We need a seal round a polished ceramic piston, 10 mm in diameter, that pumps water, methanol, acetonitrile or ethanol at up to 275 bar. The piston moves 10 mm each way, up to 127 times a minute. The seal sits in a 14.5 mm bore. Its rear rests on the flat face of a backing ring, which leaves a gap of 0.05 mm round the piston. The bore ends 4.8 mm in front of that face, where it narrows to the 11 mm cylinder; a chamfer widens the cylinder's mouth to 12.6 mm, and pressure arrives through it. A bought canted coil spring, 1.1 mm thick on a 12.2 mm mean diameter, is available to keep contact while the piston sucks. Nothing may swell or shed into the solvent. Each of 600 pumps a year takes one.

Pressure can do most of the sealing, so this is a U-ring with its open side toward the liquid. UHMW-PE slides well on ceramic, wears slowly even in water and does not swell in these solvents. At 600 a year I turn it from rod with sharp tools and save a mould.

At the mouth the free lips measure 14.86 mm outside and 9.64 mm inside. Bore and piston each bend them by 0.18 mm, which gives contact before any pressure builds up. They are about 0.6 mm thick at the root, thin enough to follow the piston.

The groove between them runs from 11.2 to 13.3 mm in diameter and is 2.5 mm deep. It holds the spring, and the 12.6 mm chamfer opens into it.

The heel is a solid 2 mm, because it has to bridge the gap at the backing ring. It clears piston and bore by 0.02 mm, so without pressure only the lips rub. A length of 4.5 mm leaves 0.3 mm free endwise.

CAD program (build123d, mm):

```python
"""Piston seal: z runs from its open mouth, at 0, to the rear of the heel, which rests on the backing ring."""

from build123d import *

PISTON_D = 10
SEAL_D = 14.5
SEAL_L = 4.5
LIP = 0.6
FLARE = 0.2
UP = (Align.CENTER, Align.CENTER, Align.MIN)
CUT = Mode.SUBTRACT


def steps(*rounds, z=0, mode=Mode.ADD):
    """Cylinders end to end along z, each as diameter and length."""
    for d, length in rounds:
        with Locations((0, 0, z)):
            Cylinder(d / 2, length, align=UP, mode=mode)
        z += length


def ring(outside, bore, length, z=0):
    with BuildPart() as part:
        steps((outside, length), z=z)
        Hole(bore / 2)
    return part.part


bore = SEAL_D
rod = PISTON_D
length = SEAL_L

side = [(FLARE, 0), (FLARE, 0.6), (0, length - 2), (0, length)]
with BuildPart() as seal:
    with BuildSketch(Plane.XZ):
        Polygon(*[(bore / 2 + flare - 0.02, z) for flare, z in side], *[(rod / 2 - flare + 0.02, z) for flare, z in side[::-1]], align=None)
    revolve()
    add(ring(bore - 2 * LIP, rod + 2 * LIP, length - 2), mode=CUT)

result = seal.part
```
